Half the welding current from a turning table, 300 A at 60 % duty, leaves through this sliding contact. It presses upward on a steel track.

Heights are from the holder's mounting face:
- Track face at 62.5, 40 mm wide, turning at up to half a turn a minute.
- Insulating holder: bore 32 from a floor at -30 up to 45, then a 16.5 hole down to -45.
- A compression spring, 28 outside and 22 inside, stands on the floor; it needs 52.5 mm of height when the contact is new.
- A fixed M6 pin enters the lower hole from the side at -37.5; its tip ends 4.5 from the hole's axis.
- A cable lug for M12 hangs below the holder, between nuts. Tightening them must not turn the contact.
- At least 10 mm of wear before replacement.

Copper is chosen to carry 300 A and to wear before the steel track does. The part is turned in one piece, so there is no joint in the current's way.

The head is 31.8 across and 40 long. It slides in the bore, stays inside the track's width, and its underside at 22.5 gives the spring its 52.5. The 15.8 stem passes through spring and floor to an M12 thread, 162 mm from end to end. The narrowest neck, 9.4 across, carries 300/69 = 4.3 A/mm².

A milled slot, 21 long and 6.5 wide, rides on the pin. It stops the stem turning under a spanner. It also lets the head rise 11 mm before the pin ends its travel. Past that the contact loses its pressure and arcs on the track, and the other contact has to carry all 600 A. So it must be replaced at 10 mm of wear: the stem's shoulder, 14.5 below the holder when the contact is new, has then risen to 4.5 below it.

The model, in FreeCAD:

```python
"""Brush. Its new contact face is at z = 0, which lies 62.5 above the holder's mounting face; the thread points down."""

import FreeCAD as App
import Part
from FreeCAD import Vector

BRUSH_D = 32
BRUSH_HEAD = 40
BRUSH_STEM_D = 16
BRUSH_STEM = 82
BRUSH_THREAD = 40
BRUSH_SLOT = (-103.5, 21, 6.5, 4)


def turned(*profile):
    """Revolves an outline of (radius, height)."""
    points = [Vector(r, 0, h) for r, h in profile]
    face = Part.Face(Part.makePolygon(points + points[:1]))
    return face.revolve(Vector(0, 0, 0), Vector(0, 0, 1), 360)


def slot(length, width, depth, x, z):
    r = width / 2
    h = length / 2 - r
    a, b = Vector(x, -r, z - h), Vector(x, -r, z + h)
    c, d = Vector(x, r, z + h), Vector(x, r, z - h)
    outline = Part.Wire([
        Part.LineSegment(a, b).toShape(),
        Part.Arc(b, Vector(x, 0, z + length / 2), c).toShape(),
        Part.LineSegment(c, d).toShape(),
        Part.Arc(d, Vector(x, 0, z - length / 2), a).toShape(),
    ])
    return Part.Face(outline).extrude(Vector(depth, 0, 0))


head, stem, shoulder = BRUSH_D / 2 - 0.1, BRUSH_STEM_D / 2 - 0.1, -BRUSH_HEAD - BRUSH_STEM
z, length, width, depth = BRUSH_SLOT
brush = turned((0, 0), (head - 2, 0), (head, -2), (head, 1 - BRUSH_HEAD), (head - 1, -BRUSH_HEAD), (stem, -BRUSH_HEAD), (stem, shoulder), (4.7, shoulder), (4.7, shoulder - 4),
               (6, shoulder - 4), (6, shoulder - BRUSH_THREAD + 1.2), (4.8, shoulder - BRUSH_THREAD), (0, shoulder - BRUSH_THREAD))
brush = brush.cut(slot(length, width, 2 * depth, BRUSH_STEM_D / 2 - depth, z))  # the guide's pin runs here

result = brush
Part.show(result)
```
